For a small servo, design the pinion on the motor shaft: 16 mN·m at most, 17,000 rpm, 3,000 a year. The shaft is 1.5 mm across and stands 4.5 mm above the motor's front face (z = 0), with a flat 0.15 mm deep over its last 2.5 mm; the rotor is delicate and must not take a pressing force. The pinion drives a 54-tooth wheel, module 0.3, shift -0.76, at z 3.4 to 4.2 and 9.4 mm away, at 6:1. That wheel is already in place when the motor comes up from below, and the pinion ends in a blind hole 4 mm across whose roof is at z = 4.9.

Nine teeth give the 6:1, and a +0.6 shift keeps them from being undercut. The tip circle is 3.55 mm, 0.22 mm clear inside the hole.

Their root circle is 2.31 mm, so only 0.4 mm of rim is left round the shaft. A press fit would strain that rim and load the rotor. I broach a D-shaped hole with 0.02 mm play and bond it: the flat carries the torque, and the compound holds the pinion in place. It is 2.5 mm long, the length of the flat, whose end stops it at the right height.

Tooth force is 16 mN·m / 1.27 mm = 13 N. That is low enough for 42CrMo4 bar bought already tempered, so nothing is heated after cutting and the thin rim keeps its shape. The pinion is turned, broached, hobbed and tumbled.

The upper tooth ends are chamfered 0.3 mm, because they have to find the wheel's gaps blind as the motor goes in.

The model, in build123d:

```python
"""Motor pinion. Its lower end lies on z = 0 here, which is 2 mm above the motor's front face; the upper tooth ends are chamfered, as they slide into mesh with the wheel."""

import math
from build123d import *

LEAD_IN = 0.3
MOTOR_PINION = (0.3, 9, 0.6, 3.55, 0.015)
PRESSURE_ANGLE = 20
MOTOR_PINION_B = 2.5
MOTOR_SHAFT_D = 1.5
MOTOR_FLAT, MOTOR_BOND = 0.15, 0.02  # the flat on the shaft drives the pinion, and its end stops it
UP = (Align.CENTER, Align.CENTER, Align.MIN)


def polar(r, angle):
    return r * math.cos(angle), r * math.sin(angle)


def root_d(gear):
    module, teeth, shift, *_ = gear
    return module * (teeth - 2.5 + 2 * shift)


def gear_outline(gear, tip_d=None, root_play=0, flank_play=0):
    """Involute teeth, the first on +X; tip_d shortens them, and the plays widen them to a hole that takes them."""
    module, teeth, shift, full_d, thinning = gear
    alpha, pitch = math.radians(PRESSURE_ANGLE), 2 * math.pi / teeth
    base, root, tip = module * teeth / 2 * math.cos(alpha), root_d(gear) / 2 + root_play, (tip_d or full_d) / 2
    start = max(base, root)

    def half(r):
        roll = math.acos(min(base / r, 1))
        return (math.pi / 2 + 2 * shift * math.tan(alpha) - thinning / module) / teeth + flank_play / base + math.tan(alpha) - alpha - math.tan(roll) + roll

    flank = [start + (tip - start) * (k / 5) ** 1.5 for k in range(6)]
    edges = []
    for at in (k * pitch for k in range(teeth)):
        for side in (-1, 1):
            edges.append(Edge.make_spline([Vector(polar(r, at + side * half(r))) for r in flank]))
            if start > root:
                edges.append(Edge.make_line(polar(root, at + side * half(start)), polar(start, at + side * half(start))))
        edges.append(Edge.make_three_point_arc(*(polar(tip, at + t * half(tip)) for t in (-1, 0, 1))))
        edges.append(Edge.make_three_point_arc(*(polar(root, at + t) for t in (half(start), pitch / 2, pitch - half(start)))))
    face = Face(Wire(edges))
    return face if face.normal_at().Z > 0 else -face


def motor_shaft_outline(play=0):
    """The shaft's end, with its flat toward +X."""
    with BuildSketch(mode=Mode.PRIVATE) as outline:
        Circle((MOTOR_SHAFT_D + play) / 2)
        with Locations(((MOTOR_SHAFT_D + play) / 2 - MOTOR_FLAT, 0)):
            Rectangle(MOTOR_SHAFT_D, MOTOR_SHAFT_D, align=(Align.MIN, Align.CENTER), mode=Mode.SUBTRACT)
    return outline.sketch


end_r = MOTOR_PINION[3] / 2 - LEAD_IN
with BuildPart() as part:
    extrude(gear_outline(MOTOR_PINION), MOTOR_PINION_B)
    Cone(end_r + MOTOR_PINION_B, end_r, MOTOR_PINION_B, align=UP, mode=Mode.INTERSECT)
    extrude(motor_shaft_outline(MOTOR_BOND), MOTOR_PINION_B, mode=Mode.SUBTRACT)

result = part.part
```
